When a floor scrubber's pad is lifted off the floor, this piece holds it up by its centre. It fits under the flat face of the pad driver, on an M8 lock nut held captive on the axis from 4 to 13 mm above that face, and grips a fibre pad 22 thick with an 84 mm centre hole. Nothing may reach more than 9.2 mm below the driver's face, since the head sinks as the pad wears; the operator removes the retainer with wet hands and no tools, and 2,000 a year are needed.

With only 9.2 mm of depth there is no room for a knob below the pad, so the grip lies inside the part. It is a shallow cup that enters the pad's hole, with two wings across its hollow for the fingers. The whole piece is 9 mm deep.

The brim is 130 across and overlaps the pad by 23 mm all round. It squeezes the fibre to 6 mm, which is enough to carry a wet pad. The cup's top rests on the driver, so the squeeze is the same every time.

An M8 × 20 screw has its head pressed into a hexagonal pocket in the middle, and it turns with the wings. The pocket is 12.6 mm across flats, while M8 heads run from 12.73 to 13 mm, so every head is a press fit, by 0.13 to 0.4 mm. In a pocket of 12.92 mm a small head would sit up to 0.19 mm loose, and the screw could drop out when the retainer is off.

The part is injection moulded in polypropylene, for its resistance to detergent. The cup's top and the brim are 3 mm thick, the sloping cup wall 3.3 and the wings 2.6. The sloping cup wall and tapered wings release from a simple two-part mould.

The part in CadQuery (millimetres):

```python
"""Pad retainer."""

import math
import cadquery as cq

M8_FREE = 8.4
PINCH = 6
NUT_AF = 12.6  # a press fit on M8 heads, which run from 12.73 to 13


def nut_boss(height):
    """A boss whose pocket holds an M8 nut or head."""
    pocket = cq.Workplane("XY").polygon(6, 2 * NUT_AF / math.sqrt(3)).extrude(height)
    return cq.Workplane(obj=cq.Solid.makeCone(10.2, 10, height)).cut(pocket)


def corner(x, y):
    return cq.selectors.NearestToPointSelector((x, y, 0))


profile = (
    cq.Sketch()
    .polygon([
        (M8_FREE / 2, 0), (41, 0), (42, -PINCH), (65, -PINCH), (65, -PINCH - 3),
        (39.2, -PINCH - 3), (38.2, -3), (M8_FREE / 2, -3), (M8_FREE / 2, 0),
    ])
    .vertices(corner(41, 0) + corner(39.2, -PINCH - 3))
    .fillet(4)
    .reset()
    .vertices(corner(42, -PINCH) + corner(38.2, -3))
    .fillet(1)
    .reset()
)

body = cq.Workplane("XZ").placeSketch(profile).revolve(360, (0, 0, 0), (0, 1, 0))

boss = nut_boss(5.5).rotate((0, 0, 0), (1, 0, 0), 180).translate((0, 0, -3))

ribs = (
    cq.Workplane(cq.Plane(origin=(0, 0, -3), xDir=(1, 0, 0), normal=(0, 0, -1)))
    .pushPoints([(25, 0), (-25, 0)])
    .rect(32, 2.6)
    .extrude(PINCH - 0.5, taper=1)
)

result = body.union(boss).union(ribs)
```
